- This is the turning face of a robot joint; it carries the customer's link. Heights from the rear face of the output bearing, z 0.
- Output bearing: inner ring 50 mm bore, 8 wide, with a 0.15 mm shim (50.5 to 54.5 mm) in front.
- Planet carrier, bolted from behind: three M3 screws at radius 18, at 60°, 180° and 300°, reaching z 5. It clamps the inner ring.
- Three planet pins, 6.52 mm ends 5.5 long, at radius 18, from 0°; 1,000 N each at peak.
- On the axis: a ball bearing, 10 × 2.5, whose outer ring must slide, with a 2.8 mm spring before it.
- Link: 32 mm spigot, 3 long; nine M3 screws on 45 mm, at 30°, 60°, 90° and every 120° on. Its face at z 13.5 or more.
- Fixed ring around: bore 57.8 from z 8.12 to 9.5.
- 45 N·m peak, 15 N·m tilting, up to 70 °C. Yearly need: 1,000.

Pins, bearing and link all meet in this piece, so I make it solid, from a 7075-T6 slug. It is turned, and the pin holes and carrier threads are cut in one setting so that the planets share the load.

The bearing seat is 49.98 mm. At 70 °C aluminium outgrows steel by 50 × 11.7e-6 × 50 = 0.029 mm, so the seat ends only 0.009 tight. It is 8.12 mm long, and the carrier nips ring and shim by 0.03.

The shoulder at the shim is 54.5 mm across, to press only on the inner ring's shim. It widens to 57 mm from z 8.4, leaving 0.4 mm round the edge.

The pin holes are reamed 6.5 mm, 6 deep, for a press fit. The front lies at z 14.5, with a recess 4 mm deep for the spigot. The axis bearing's seat is 5.3 mm deep, which leaves a 5.2 mm floor between the two.

The model, in build123d:

```python
"""Output flange."""

import math
from build123d import *

NECK_L = 20
COLLAR_L = 7.5
GEAR_HOUSING_L = 19
FRONT_RING_T = 6.5
FLANGE_D, FLANGE_RISE = 57, 5
RECESS_D, RECESS_DEPTH = 32, 4
CAP_H = 8.5
OUTPUT_HOLE_R, OUTPUT_HOLE_STEP = 22.5, 30  # three groups of three M3 holes, between the planet pins
EDGE, SEAM, LEAD_IN = 0.3, 0.2, 0.5  # chamfers
SEAT_PLAY = 0.02  # G6: seat over a ring that slides, is bonded or is clamped; g6: the flange under the output bearing's bore, 0.009 tight at 70 C
CLAMP_NIP = 0.03  # by which each ring of the output bearing and its shim stand proud of their seat
OUTPUT_SHIM_T = 0.15  # picked at assembly from 0.1 to 0.3, in steps of 0.02, to give that nip on a bearing 7.88 to 8 wide
THREADS = {2: (0.4, 2.4), 2.5: (0.45, 2.9), 3: (0.5, 3.4), 4: (0.7, 4.5)}  # ISO coarse: pitch, clearance hole
ROTOR_BEARING = (8, 16, 5, 10.6)  # 688 ZZ, clearance MC4
SMALL_BEARING = (6, 10, 2.5, 7.4)  # MR106, clearance MC5: 0.013 to 0.02, of which a tight ring takes 0.009
OUTPUT_BEARING = (50, 66, 8, 56)  # crossed rollers, RA5008 UU C0, with a lip seal on each side
ROTOR_SEAT_D, SUN_SEAT_D, OUTPUT_SEAT_D = (bearing[1] + SEAT_PLAY for bearing in (ROTOR_BEARING, SMALL_BEARING, OUTPUT_BEARING))
SUN_SPRING_FITTED = 2.8
MODULE = 0.6
SUN_TEETH, PLANET_TEETH, PLANET_COUNT = 20, 40, 3
ORBIT_R = MODULE * (SUN_TEETH + PLANET_TEETH) / 2
RUN_GAP = 0.4
OUTPUT_THREAD = 6
CARRIER_THREAD = 7
BEARING_SUNK = 3  # depth of the output bearing in the gear housing
FLANGE_SHOULDER_D = 54.5
PIN_END_D = 6.5
PIN_DEPTH = 6
Z_HOUSING = CAP_H
Z_GEAR_HOUSING = Z_HOUSING + NECK_L + COLLAR_L
Z_FRONT_RING = Z_GEAR_HOUSING + GEAR_HOUSING_L
LENGTH = Z_FRONT_RING + FRONT_RING_T + FLANGE_RISE
Z_FLANGE = Z_FRONT_RING - BEARING_SUNK
FLANGE_L = LENGTH - Z_FLANGE


def around(radius, count, start=0):
    return [(radius * math.cos(a), radius * math.sin(a)) for a in (math.radians(start + 360 * k / count) for k in range(count))]


PLANET_SPOTS = around(ORBIT_R, PLANET_COUNT)
CARRIER_SCREWS = around(ORBIT_R, PLANET_COUNT, 180 / PLANET_COUNT)
OUTPUT_HOLES = [p for k in (-1, 0, 1) for p in around(OUTPUT_HOLE_R, PLANET_COUNT, 180 / PLANET_COUNT + k * OUTPUT_HOLE_STEP)]


def chamfered(corners):
    points = []
    for k, (r, z, *size) in enumerate(corners):
        for other in (corners[k - 1], corners[(k + 1) % len(corners)]) if size else ():
            share = size[0] / math.dist((r, z), other[:2])
            points.append((r + (other[0] - r) * share, z + (other[1] - z) * share))
        points += [] if size else [(r, z)]
    return points


def half_section(corners):
    with BuildSketch(Plane.XZ) as sketch:
        with BuildLine():
            Polyline(chamfered(corners), close=True)
        make_face()
    return sketch.sketch


CLAMPED_W = OUTPUT_BEARING[2] + OUTPUT_SHIM_T - CLAMP_NIP
SUN_SEAT_DEPTH = SMALL_BEARING[2] + SUN_SPRING_FITTED
FLANGE_SECTION = [
    (0, SUN_SEAT_DEPTH), (SUN_SEAT_D / 2, SUN_SEAT_DEPTH), (SUN_SEAT_D / 2, 0, LEAD_IN),
    ((OUTPUT_BEARING[0] - SEAT_PLAY) / 2, 0, LEAD_IN), ((OUTPUT_BEARING[0] - SEAT_PLAY) / 2, CLAMPED_W),
    (FLANGE_SHOULDER_D / 2, CLAMPED_W), (FLANGE_SHOULDER_D / 2, OUTPUT_BEARING[2] + RUN_GAP),
    (FLANGE_D / 2, OUTPUT_BEARING[2] + RUN_GAP), (FLANGE_D / 2, FLANGE_L, LEAD_IN),
    (RECESS_D / 2, FLANGE_L, LEAD_IN), (RECESS_D / 2, FLANGE_L - RECESS_DEPTH), (0, FLANGE_L - RECESS_DEPTH)]


def on_face(z, spots, below=False):
    """Places for holes that go down from a face at z, or up from it."""
    return [Location((x, y, z), (180 * below, 0, 0)) for x, y in spots]


def drill_depth(size, thread_depth):
    return thread_depth + 1.5 * THREADS[size][0] + 0.05


def tapped(places, size, depth):
    """Blind tapped holes with a chamfered mouth, for subtracting."""
    core, bottom = (size - THREADS[size][0]) / 2, drill_depth(size, depth)
    return sunk(places, [(size / 2 + SEAM, 0), (size / 2, -SEAM), (size / 2, -depth), (core, -depth), (core, -bottom), (0, -bottom - 0.36 * core)])


def reamed(places, d, depth):
    """Blind reamed holes with a lead-in, for subtracting."""
    pilot, bottom = reamer_pilot(d) / 2, depth + 0.6
    return sunk(places, [(d / 2 + EDGE, 0), (d / 2, -EDGE), (d / 2, -depth), (pilot, -depth), (pilot, -bottom), (0, -bottom - 0.36 * pilot)])


def reamer_pilot(d):
    return round(d - 0.2, 1)


def sunk(places, wall):
    hole = Solid.revolve(Face(Wire.make_polygon([(r, 0, z) for r, z in [(0, 0), *wall]])), 360, Axis.Z)
    return [place * hole for place in places]


with BuildPart() as flange:
    revolve(half_section(FLANGE_SECTION), Axis.Z)
    add(tapped(on_face(FLANGE_L, OUTPUT_HOLES), 3, OUTPUT_THREAD), mode=Mode.SUBTRACT)
    add(tapped(on_face(0, CARRIER_SCREWS, below=True), 3, CARRIER_THREAD), mode=Mode.SUBTRACT)
    add(reamed(on_face(0, PLANET_SPOTS, below=True), PIN_END_D, PIN_DEPTH), mode=Mode.SUBTRACT)

result = flange.part
```
